- Trim weight on the steel counterweight stem of a robot arm. At its outermost place it must add about 0.2 N m about the shoulder, and it must be able to slide inward for trimming.
- Stem: 35.92 in diameter, straight from 51 to 128 mm from the shoulder axis.
- The collar may not pass the stem's end.
- Room: a plate stands 51 mm to one side of the stem's centre line. Three such weights point at one centre, 150 mm from each shoulder axis, and may lie level together. A frame tube lies over each shoulder, its underside 133.5 mm above the axis, and the weight swings up beneath it.
- It must stay put while the arm swings, and when a hand pushes it with 150 N.
- Students touch it. Quantity: 30 a year.

To add 0.2 N m at 115 mm the collar needs about 0.18 kg in a short ring, so it is steel. Bright S235 bar of 50.8 mm is bored to 36 mm and parted off at 25 mm: 0.20 kg and 0.22 N m. In aluminium the same ring would give 0.08 N m.

The diameter leaves 25.6 mm to the plate at its side. With three weights level, their ends stay about 14 mm apart at the centre. The tube overhead is the nearest: at the stem's end the collar's outer edge turns at 130.3 mm from the shoulder axis, which leaves 3 mm.

One M5 set screw in the middle of its length locks it anywhere on the stem. The 7.4 mm wall hides a 6 mm screw completely, so nothing sticks out to catch a sleeve. Both ends have 1 mm chamfers for the same hands, and the bore has a small lead-in at each end. The outside is painted.

The part in build123d (millimetres):

```python
"""Counterweight collar. z runs outward along the stem, from the collar's inner end and not from the shoulder axis."""

from build123d import *

EDGE = 0.5  # the bore's lead-ins
STEM_D = 36
COLLAR_D = 50.8
COLLAR_LENGTH = 25
UP = (Align.CENTER, Align.CENTER, Align.MIN)


def turned(*points):
    """A solid of revolution about z, from its half section (radius, z)."""
    with BuildPart(mode=Mode.PRIVATE) as solid:
        with BuildSketch(Plane.XZ):
            Polygon(*points, align=None)
        revolve(axis=Axis.Z)
    return solid.part


def bore(d, z0, z1, lead0=EDGE, lead1=EDGE):
    """The room of a bore along z, with a lead-in at each end that is given one."""
    r = d / 2
    low = [(r + lead0, z0), (r, z0 + lead0)] if lead0 else [(r, z0)]
    high = [(r, z1 - lead1), (r + lead1, z1)] if lead1 else [(r, z1)]
    return turned((0, z0), *low, *high, (0, z1))


with BuildPart() as collar:
    Cylinder(COLLAR_D / 2, COLLAR_LENGTH, align=UP)
    chamfer(collar.edges().filter_by(GeomType.CIRCLE), 1)
    add(bore(STEM_D, 0, COLLAR_LENGTH), mode=Mode.SUBTRACT)
    with Locations(Plane.YZ.shift_origin((0, 0, COLLAR_LENGTH / 2))):
        Cylinder(5 / 2, COLLAR_D, align=UP, mode=Mode.SUBTRACT)

result = collar.part
```
